- Carries a welding robot's elbow from its shoulder, on one side only.
- Datum: shoulder axis and the robot's middle plane. The elbow axis is parallel, 730 mm above. Angles count from forward toward up.
- Shoulder reducer: 170 mm spigot, end face 72 mm from the plane. Twelve M12 threads: three at radius 68 (72°, 90°, 108°) and one at 46 (90°), repeated every 120°. A 10 mm pin at radius 60, 30°.
- Elbow reducer: 130 mm spigot, face at 82 mm. Eight M12 on radius 50, at −70°, −35°, 0°, 35°, 145°, 180°, 215°, 250°. A 10 mm pin at 90°, same radius.
- Peak torque 2,690 N m at the shoulder, 1,020 at the elbow.
- Turret buffers, their middle lines 143 mm from the shoulder axis, stop it 98° forward and 73° back from upright. The front one's face is centred 89 mm ahead of the shoulder axis and 117 below it, and looks toward 24°; the rear one's is 139 behind and 33 above, and looks toward 73°. Both are about 58 mm from the plane. It holds a 20 mm elbow stop pin, 132 mm below the elbow axis.
- A 32 mm harness must pass along it, protected. Two saddles hold it, each on two M6 screws 76 mm apart.
- A 6 mm gauge pin from the turret enters it 146.4 mm above the shoulder axis, to set it upright. An M5 screw earths it.
- Too long for the mill: light router cuts only. 300 a year.

I make it a hollow sand casting in ductile iron, which is stiffer than aluminium in the same section and needs no welding jig. The harness runs inside. The hollow lies outboard of both hub floors and opens over them, so the harness goes in at one end and out at the other, and all the M12 screws are driven from outside.

At the waist the section is 116 × 84 mm with 10 mm walls, thinning to about 4.5 mm under a shallow groove in the outer face. That is about 96 cm³ after its bevels. The shoulder's whole peak torque would give 2,690 / 96 = 28 MPa there, low for this iron.

The shoulder hub has 25 mm of metal under the screw heads, and the elbow hub 17. Each has a pilot bore for its reducer, 5 and 4 mm deep, with an O-ring groove in the face. A curved rib near the shoulder meets the buffers, and a 46 mm boss holds the stop pin. Both hubs are machined parallel to one axis, from two sides. The long outer skin stays as cast but for eight holes, which keeps the router's work small. Those holes lean 14° to 23° from the hubs' axis, so they are drilled in a jig.

The model, in build123d:

```python
"""Upper arm."""

import functools
import math
from dataclasses import dataclass
from types import SimpleNamespace as Sizes
from build123d import *

UP = (0, 0, 1)
FRONT = (1, 0, 0)
REAR = (-1, 0, 0)
NEAR = (0, -1, 0)
FAR = (0, 1, 0)
ORIGIN, CUT, SIDES = (0, 0, 0), Mode.SUBTRACT, (-1, 1)
PITCH = {3: 0.5, 4: 0.7, 5: 0.8, 6: 1, 8: 1.25, 10: 1.5, 12: 1.75, 16: 2, 20: 2.5, 25: 1.5, 32: 1.5, 40: 1.5}


@dataclass(frozen=True)
class Holes:
    """Like holes with their mouths at `at`, facing `out`. thread: tapped depth; sink: (diameter, height) of a counterbore above the mouth; cone: diameter of a countersink."""
    at: list
    out: tuple
    d: float
    depth: float
    thread: float = 0
    sink: tuple = ()
    through: bool = False
    reamed: bool = False
    cone: float = 0


@dataclass(frozen=True)
class Seat:
    """A round seat, bored up to 100 across and finish-milled above that, with a lead-in of that width and slope; cored: its diameter before machining."""
    at: tuple
    out: tuple
    d: float
    depth: float
    cored: float = 0
    lead: float = 0.5
    slope: float = 45


def facing(at, out, x=None):
    return Plane(at, x or (FAR if abs(Vector(out).X) > 0.5 else Vector(FRONT) - Vector(out) * Vector(out).X), out)


def polar(r, angle, centre=(0, 0)):
    return centre[0] + r * math.cos(math.radians(angle)), centre[1] + r * math.sin(math.radians(angle))


def circle(d, count, first=0):
    return [polar(d / 2, first + k * 360 / count) for k in range(count)]


def on(plane, spots):
    return [tuple(plane.from_local_coords((u, v, 0))) for u, v in spots]


def tapped(plane, spots, d, thread, through=False):
    return Holes(on(plane, spots), tuple(plane.z_dir), d, thread + (0 if through else math.ceil(2.5 * PITCH[d])), thread, through=through)


def drilled(plane, spots, d, depth, sink=()):
    return Holes(on(plane, spots), tuple(plane.z_dir), d, depth, sink=sink, through=True)


def reamed(plane, spots, d, depth, through=False):
    return Holes(on(plane, spots), tuple(plane.z_dir), d, depth, through=through, reamed=True)


shoulder_height = 494.6
arm_length = 730
stock = 3
draft = 2
zero = Sizes(pin=6, wrist_pin=4, groove=6.35, groove_depth=1, j1_x=-139, j5_x=26)
shoulder_pattern = [polar(r, a + k * 120) for k in range(3) for r, a in ((68, 72), (68, 90), (68, 108), (46, 90))]
elbow_pattern = [polar(50, a) for a in (-70, -35, 0, 35, 145, 180, 215, 250)]
j2_gear = Sizes(flange=(244, 0, 12), body=(198, 54), spigot=(182, -18), output=(170, 65), shaft=38, crank=(60, -6, 8), bore=24, race=14, ratio=121,
                case_spots=circle(226, 12), case_screw=10, output_spots=shoulder_pattern, output_screw=12, output_thread=23, dowel=polar(60, 30), back=0, hub=(),
                grams=(5600, 570, 10700, 500), name="cycloidal reducer size 110E, 121:1")
j3_gear = Sizes(flange=(190, 0, 14), body=(158, 27), spigot=(160, -16), output=(130, 46), shaft=34, crank=(52, -6, 6), bore=22, race=12, ratio=153,
                case_spots=circle(175, 16), case_screw=8, output_spots=elbow_pattern, output_screw=12, output_thread=22, dowel=polar(50, 90), back=0, hub=(),
                grams=(3400, 320, 5300, 300), name="cycloidal reducer size 40E, 153:1")
carrier_dowel = Sizes(d=10, depth=10, shank=10.02, land=2, waist=7)  # a diamond pin: it clocks the carrier, and leaves the centring to the pilot
hub_oring = Sizes(bore=68, cord=2.5, width=3.175, depth=1.95)
turret = Sizes(sole=253, deck=345, near=-45, ring_near=-9, far=37, ring=137, j2_seat=-7, motor_seat=40, gear_room=102, gear_roof=325, buffer_x=160, stop_seat=-48,
               eye=641, eye_hole=12, ear=258, prong_x=78, prong_z=271, prong_y=-166)
stop_bar = Sizes(r=143, width=28, start=-105, end=-66, t=19.05, buffer=(30, 22, 34), pad=(131, 159, -111, -68))
stop_lug = Sizes(radii=(130, 154), top=-50, root=-125, back=9, meets=(-73, 98))  # a rib on the upper arm, which lands flat on a buffer at these angles from upright
arm_rows = [(-110, 97, -130, -80, 16, 9), (0, 97, -166, -86, 22, 14), (110, 87, -214, -106, 28, 20), (220, 76, -231, -134, 28, 22), (330, 66, -235, -149, 25, 22),
            (440, 61, -229, -145, 22, 20), (550, 62, -208, -127, 21, 18), (660, 71, -166, -99, 20, 14), (770, 79, -122, -86, 14, 8), (880, 79, -92, -76, 10, 4)]
arm_edge = [(95, 0), (85, 110), (73, 220), (63, 330), (58, 440), (59, 550), (68, 660), (76, arm_length)]
arm = Sizes(wall=10, groove=(156, 566, 19, 5), pad=(78, 28), pad_pitch=52, saddle_pitch=76)
shoulder_hub = Sizes(z=0, r=95, rim=-67, face=-72, floor=-103, recess=87, head=-97, plugs=[(0, 0)], gear=j2_gear)
elbow_hub = Sizes(z=arm_length, r=76, rim=-78, face=-82, floor=-103, recess=68, head=-99, plugs=[(-12, 22), (0, 0)], gear=j3_gear)  # the middle plug's hole also lets a key through to a screw in the end of the elbow motor's shaft
arm_hubs = (shoulder_hub, elbow_hub)
hub_relief = (62, 5)
hub_faces = [facing((0, h.face, h.z), FAR) for h in arm_hubs]
arm_seats = [Seat((0, h.rim, h.z), FAR, h.gear.output[0], h.rim - h.face, hub_relief[0] - 2) for h in arm_hubs]
arm_bolt_holes = [drilled(facing((0, h.head, h.z), NEAR), h.gear.output_spots, 13.5, h.face - h.head, (20, h.head - h.floor)) for h in arm_hubs]
arm_grease_ports = [tapped(facing((0, h.floor, h.z), NEAR), h.plugs, 8, h.face - h.floor - hub_relief[1], through=True) for h in arm_hubs]
hub_dowel_holes = [reamed(face, [(h.gear.dowel[0], -h.gear.dowel[1])], carrier_dowel.d, carrier_dowel.depth) for h, face in zip(arm_hubs, hub_faces)]
lug_zero_hole = reamed(facing((0, stop_lug.top, turret.eye - shoulder_height), FAR), [(0, 0)], zero.pin, 12)
arm_earth_tap = tapped(facing((0, shoulder_hub.floor, 0), NEAR), [polar(62, 145)], 5, 11)
j3_stop = Sizes(r=132, boss=46, rib=20, root=-122, pin=20, socket=26, lip=(23, 2), buffer=(36, 16))  # the boss and socket for the elbow's stop pin, and the sizes of the pin's lip and buffer
j3_stop_face = facing((0, elbow_hub.rim, arm_length - j3_stop.r), FAR)
j3_stop_socket = Seat(tuple(j3_stop_face.origin), FAR, j3_stop.pin, j3_stop.socket)


def arm_face(y, z, slope):
    return facing((0, y, z), (0, *polar(1, 180 - slope)))


arm_pads = [arm_face(-224, 130, -14), arm_face(-200, 590, 19)]
arm_pad_taps = [tapped(p, [(s * arm.pad_pitch / 2, 0) for s in SIDES], 8, 17, through=True) for p in arm_pads]
saddle_faces = [arm_face(-213, 104, -19), arm_face(-175, 642, 23)]
saddle = Sizes(length=88, width=14, foot=10, height=36, back=18, under=14, spots=[(s * arm.saddle_pitch / 2, 0) for s in SIDES])
arm_saddle_holes = [drilled(p, saddle.spots, 6.6, saddle.under) for p in saddle_faces]


def outline(points, plane=Plane.XY, r=0):
    face = Face(Wire.make_polygon([(u, v, 0) for u, v in points]))
    face = face if face.normal_at().Z > 0 else Face(Wire.make_polygon([(u, v, 0) for u, v in points[::-1]]))
    return plane * (face.fillet_2d(r, face.vertices()) if r else face)


def oblong(w, h, plane=Plane.XY, r=0, at=(0, 0)):
    return outline([(at[0] + i * w / 2, at[1] + j * h / 2) for i, j in ((-1, -1), (1, -1), (1, 1), (-1, 1))], plane, r)


def disc(d, plane=Plane.XY, at=(0, 0)):
    return plane * Face(Wire.make_circle(d / 2, Plane((*at, 0))))


def slot(length, width, plane=Plane.XY, at=(0, 0), angle=0):
    with BuildSketch() as sketch:
        with Locations(at):
            SlotOverall(length, width, rotation=angle)
    return plane * sketch.face()


def sector(inner, outer, start, end, plane=Plane.XY):
    arcs = [Edge.make_three_point_arc(*(polar(r, a) for a in (start, (start + end) / 2, end))) for r in (inner, outer)]
    face = Face(Wire([*arcs, *(Edge.make_line(polar(inner, a), polar(outer, a)) for a in (start, end))]))
    return plane * (face if face.normal_at().Z > 0 else -face)


def pad(face, amount, mode=Mode.ADD, taper=0):
    extrude(face, amount, taper=taper, mode=mode)


def block(x0, x1, y0, y1, z0, z1, mode=Mode.ADD):
    add(Solid.make_box(abs(x1 - x0), abs(y1 - y0), abs(z1 - z0), Plane((min(x0, x1), min(y0, y1), min(z0, z1)))), mode=mode)


def boss(face, height, edge=0, taper=draft):
    """A drafted pad with a rounded top edge."""
    with BuildPart() as part:
        extrude(face, height, taper=taper)
        if edge:
            fillet(part.faces().sort_by(Axis(face.center(), face.normal_at()))[-1].edges(), edge)
    return part.part


def spin(profile, plane=Plane.XY, mode=Mode.ADD):
    """Revolves (radius, height) points about the plane's normal."""
    revolve(outline(profile, Plane(plane.origin, plane.x_dir, -plane.y_dir)), Axis(plane.origin, plane.z_dir), mode=mode)


def rod(d, start, end, plane=Plane.XY, mode=Mode.ADD, bore=0):
    spin([(bore / 2, start), (d / 2, start), (d / 2, end), (bore / 2, end)], plane, mode)


def drill(*groups):
    tools = []
    for h in groups:
        r = h.d / 2
        core = r - PITCH[h.d] / 2 if h.thread and not h.through else r
        profile = [(0, h.sink[1]), (h.sink[0] / 2, h.sink[1]), (h.sink[0] / 2, 0), (r, 0)] if h.sink else [(0, 0.2), (r, 0.2)]
        if h.cone:
            profile = [(0, 0.2), (h.cone / 2 + 0.2, 0.2), (r, r - h.cone / 2)]
        profile += [(r, -h.thread), (core, -h.thread)] * (core < r) + [(core, -h.depth), (0, -h.depth - (0 if h.through else 0.6 * core))]
        tool = Solid.revolve(outline(profile, Plane.XZ), 360, Axis.Z)
        tools += [facing(p, h.out) * tool for p in h.at]
    add(tools, mode=CUT)


def bore(*seats):
    for s in seats:
        flare = math.tan(math.radians(s.slope))
        mouth = [(0, 0.2), (s.d / 2 + s.lead + 0.2 * flare, 0.2), (s.d / 2, -s.lead / flare)] if s.lead else [(0, 0.2), (s.d / 2, 0.2)]
        spin([*mouth, (s.d / 2, -s.depth), (0, -s.depth)], facing(s.at, s.out), CUT)


def oring_groove(face, o):
    middle = o.bore + o.cord
    rod(middle + o.width, -o.depth, 1, face, CUT, middle - o.width)


def across(y=0, side=-1, at=(0, 0)):
    """A plane square to Y, looking to that side."""
    return facing((at[0], y, at[1]), (0, side, 0))


def arm_section(z, half, outer, inner, bevel, deep):
    crown = (half - bevel) * math.tan(math.radians(draft))
    back = min(8, (inner - outer) / 5)
    right = [(half - bevel, outer + crown), (half, outer + crown + deep), (half, inner - crown - back), (half - 12, inner - crown)]
    return Wire.make_polygon([(x, y, z) for x, y in [(0, outer), *right, (0, inner), *((-x, y) for x, y in right[::-1])]])


@functools.cache
def arm_beam():
    return Solid.make_loft([arm_section(*row) for row in arm_rows])


def arm_lug():
    forward = facing(ORIGIN, Vector(FRONT).rotate(Axis.Y, 90 - stop_bar.end - stop_lug.meets[1])).offset(-stop_bar.buffer[2])
    with BuildPart() as part:
        pad(sector(*stop_lug.radii, 30, 110, across(stop_lug.top)), stop_lug.top - stop_lug.root)
        for end in (forward, facing((-stop_lug.back, 0, 0), REAR), facing((110, -70, 0), (2, -1, 0))):
            pad(oblong(400, 400, end), 100, CUT)
    return part.part


def arm_crest(z):
    return min(p.Y for p, _ in arm_beam().find_intersection_points(Axis((0.01, 0, z), NEAR)))


def arm_groove():
    """The long leaf-shaped hollow in the outer face."""
    start, end, half, depth = arm.groove
    sections = []
    for k in range(9):
        z, fullness = start + (end - start) * k / 8, 1 - 0.9 * (k / 4 - 1) ** 2
        y = arm_crest(z)
        sections.append(Wire.make_polygon([(0, y + depth * fullness + 0.5, z), (half * fullness * 1.3, y - 1, z), (-half * fullness * 1.3, y - 1, z)]))
    return Solid.make_loft(sections)


@functools.cache
def upper_arm_skin():
    with BuildPart() as part:
        with BuildSketch(Plane.XZ):
            with BuildLine():
                for side in SIDES:
                    Spline(*[(side * x, z) for x, z in arm_edge], tangents=[(0, 1), (0, 1)])
                for hub, way in zip(arm_hubs, SIDES):
                    ThreePointArc((-hub.r, hub.z), (0, hub.z + way * hub.r), (hub.r, hub.z))
            make_face()
        extrude(amount=260)
        add(arm_beam(), mode=Mode.INTERSECT)
        for hub in arm_hubs:
            rod(2 * hub.r - 1, hub.floor - 4, hub.rim + stock, facing((0, 0, hub.z), FAR, UP))
        add(arm_groove(), mode=CUT)
        add(arm_lug())
        root, height = j3_stop_face.offset(j3_stop.root - elbow_hub.rim), elbow_hub.rim - j3_stop.root
        add(boss(disc(j3_stop.boss, root), height + stock))
        add(boss(oblong(j3_stop.rib, 66, root, at=(0, -33)), height - 3))
        for face in arm_pads:
            add(boss(slot(*arm.pad, face.offset(-9)), 9, 1.5))
        add([boss(disc(15, face.offset(-9), spot), 9) for face in saddle_faces for spot in saddle.spots])
    return part.part


@functools.cache
def upper_arm_room():
    with BuildPart() as part:
        add(Solid.make_loft([arm_section(z, half - arm.wall - 3, outer + arm.wall, inner - arm.wall, bevel - 8, deep - 5) for z, half, outer, inner, bevel, deep in arm_rows[:-1]]))
        block(-100, 100, -260, shoulder_hub.floor - 6, 45, arm_length - 42, Mode.INTERSECT)
        for face in saddle_faces:
            pad(oblong(110, 20, face.offset(-saddle.under)), 10, CUT)
        for hub in arm_hubs:
            spin([(0, hub.floor), (hub.recess - 6, hub.floor), (hub.recess - 2, hub.floor - 4), (hub.recess + 1, -225), (0, -225)], facing((0, 0, hub.z), FAR, FRONT))
            rod(hub_relief[0], hub.face - hub_relief[1], hub.rim + 10, across(0, 1, (0, hub.z)))
    return part.part


with BuildPart() as part:
    add(upper_arm_skin())
    add(upper_arm_room(), mode=CUT)
    for hub in arm_hubs:
        pad(disc(2 * hub.r + 4, across(hub.rim, 1, (0, hub.z))), stock + 1, CUT)
    pad(disc(j3_stop.boss, j3_stop_face), stock + 1, CUT)
    bore(*arm_seats, j3_stop_socket)
    for face in hub_faces:
        oring_groove(face, hub_oring)
    drill(*arm_bolt_holes, *arm_grease_ports, *arm_pad_taps, *arm_saddle_holes, *hub_dowel_holes, lug_zero_hole, arm_earth_tap)

result = part.part
```
